Users set the seating load of a small stopcock's plug with this nut, by finger. All heights run upward from the end of the plug's tail, which is threaded M2.5 x 0.35 over its first 2.5 mm; from 3.4 mm up the stem widens to 3.2 mm across. The nut holds the lower end of a compression spring, 4.2 mm outside, 4.6 mm long free, with a rate of 2.9 N/mm and coils that close at about 2.15 mm. The spring's upper end bears 4.2 mm up, on the floor of a well 6 mm across and 0.4 mm deep in a washer that turns with the plug. As set, the load should be about 5.5 N, and tightening must come to a stop before the coils close. Solvent splashes are usual. Quantity: 20,000 a year.

A load of 5.5 N needs the spring at 2.7 mm, so its seat in the nut lies 1.5 mm above the tail's end. That leaves 1.5 mm of thread, short but carrying only the spring.

Above it a 4.4 mm pocket gives the spring 0.1 mm a side. The nut is 3.8 mm high, and its top 0.5 mm is a plain 5.8 mm neck that fits the washer's well. Run right up, the neck meets the well's floor with the spring at 2.3 mm and 6.7 N, still short of solid.

I turn it from 7 mm knurled brass rod in one set-up, neck outward, so the grip comes with the bar. The thread goes right through to let the tap run out, and a 2.7 mm countersink in the pocket's floor leads it onto the tail. The knurl is chamfered at both ends. Plating follows, with the thread masked.

CAD program (FreeCAD, mm):

```python
"""Nut."""

import math

import FreeCAD as App
import Part
from FreeCAD import Vector

knurl_d, knurl_teeth, knurl_depth, knurl_w = 7, 42, 0.15, 0.3  # drawn rod with a straight knurl
nut_h, neck_d, neck_h = 3.8, 5.8, 0.5
nut_chamfer, edge_break = 0.7, 0.15
pocket_d, nut_floor = 4.4, 1.5  # the spring's room in the nut, which is tapped through
lead_d, lead_angle = 2.7, 120  # countersink of the nut's thread
thread_d = 2.5


def knurl_grooves():
    """The vee grooves of the straight knurl, seen along the axis."""
    r = knurl_d / 2
    vee = [
        Vector(r - knurl_depth, 0, 0),
        Vector(r + knurl_depth, -knurl_w, 0),
        Vector(r + knurl_depth, knurl_w, 0),
        Vector(r - knurl_depth, 0, 0),
    ]
    groove = Part.Face(Part.makePolygon(vee)).extrude(Vector(0, 0, nut_h))
    return [
        groove.rotated(Vector(0, 0, 0), Vector(0, 0, 1), i * 360 / knurl_teeth)
        for i in range(knurl_teeth)
    ]


shoulder = nut_h - neck_h
lead_h = (lead_d - thread_d) / 2 / math.tan(math.radians(lead_angle / 2))

# Half section as (radius, height)
profile = [
    (thread_d / 2, 0),
    (knurl_d / 2 - nut_chamfer, 0),
    (knurl_d / 2, nut_chamfer),
    (knurl_d / 2, shoulder - edge_break),
    (knurl_d / 2 - edge_break, shoulder),
    # Neck, spring pocket and thread
    (neck_d / 2, shoulder),
    (neck_d / 2, nut_h),
    (pocket_d / 2, nut_h),
    (pocket_d / 2, nut_floor),
    (lead_d / 2, nut_floor),
    (thread_d / 2, nut_floor - lead_h),
    (thread_d / 2, 0),
]
section = Part.Face(Part.makePolygon([Vector(r, 0, z) for r, z in profile]))
nut = section.revolve(Vector(0, 0, 0), Vector(0, 0, 1), 360).cut(knurl_grooves())

result = nut
Part.show(result)
```
